Join a gear motor's rear shaft to the cross shaft that drives the far wheel of a crane bridge.

Both shafts are 8 mm and in line. Measured from the gearbox face, the motor's shaft ends at 15 mm and the cross shaft starts at 16 mm. Each has a flat, 7 mm across, over the 12 mm next to its end. The space is free out to 20 mm from the axis, and along the cross shaft to the far end plate, 595 mm from the gearbox.

The far wheel slips at 12 N on a radius of 14 mm, so no more than 0.17 N m passes through. It reverses in every game, all day, and any play would let the bridge skew. The joint must come apart for a motor change, in which the motor draws back 15 mm toward the cross shaft to bring its front shaft out of the end plate. With the far wheel's set screw slack, the cross shaft can slide outward through that wheel, where it has 50 mm of room. 400 a year, dry and indoors.

The shafts are in line and the torque is only 0.17 N m, so a rigid sleeve is enough, and it has no play of its own. I turn it from free-cutting steel bar, zinc plate it and only then ream it to 8 H7. Zinc 5 to 8 µm thick would close a finished bore by 0.010 to 0.016 mm, about the whole tolerance of that fit.

It is 26 mm long and starts 2 mm from the gearbox. That covers 13 mm of the motor's shaft and 12 mm of the cross shaft, with the 1 mm gap between them. An M4 set screw sits 6.5 mm from each end, so each lands near the middle of its flat and both can be reached from one side. Both are set with medium threadlocker, as the load reverses. For a motor change the one on the motor's shaft is slackened, and so is the far wheel's, and the cross shaft slides 30 mm outward with the sleeve on it. The sleeve then starts 32 mm from where the gearbox face was, and the motor's shaft, drawn back 15 mm, ends at 30 mm and comes clear.

The outside is 16 mm. The wall is then 4 mm, enough thread for an M4, and the distance from the flat to the surface is 5 mm. A 5 mm set screw ends flush and can't catch a cable. The ends are chamfered by 0.3 mm to start the shafts.

The model, in build123d:

```python
"""Coupling. Z runs along the shafts, from the sleeve's end that lies 2 mm from the gearbox face."""

from build123d import *

UP = (0, 0, 1)
RIGHT = (1, 0, 0)


def at(origin, z=UP, x=None):
    """A place, by its origin and the ways that its Z and X point."""
    return Plane(origin, x_dir=x, z_dir=z).location


def drill(d, places, reach):
    """Holes along Z of each place, reach to either side of it. Threads are drawn at their major diameter."""
    with Locations(*places) as spots:
        tools = [spot * Solid.make_cylinder(d / 2, 2 * reach, Plane.XY.offset(-reach)) for spot in spots.locations]
    add(tools, mode=Mode.SUBTRACT)


WORM_GEAR_MOTOR_SHAFT = 8  # output shaft's diameter
SHAFT_D = WORM_GEAR_MOTOR_SHAFT
COUPLING_D = 16
COUPLING_L = 26
COUPLING_SET = 6.5

with BuildPart() as coupling:
    with BuildSketch():
        Circle(COUPLING_D / 2)
        Circle(SHAFT_D / 2, mode=Mode.SUBTRACT)
    extrude(amount=COUPLING_L)
    chamfer(coupling.edges().filter_by(GeomType.CIRCLE), 0.3)
    drill(4, [at((COUPLING_D / 2, 0, z), RIGHT) for z in (COUPLING_SET, COUPLING_L - COUPLING_SET)], 6)

result = coupling.part
```
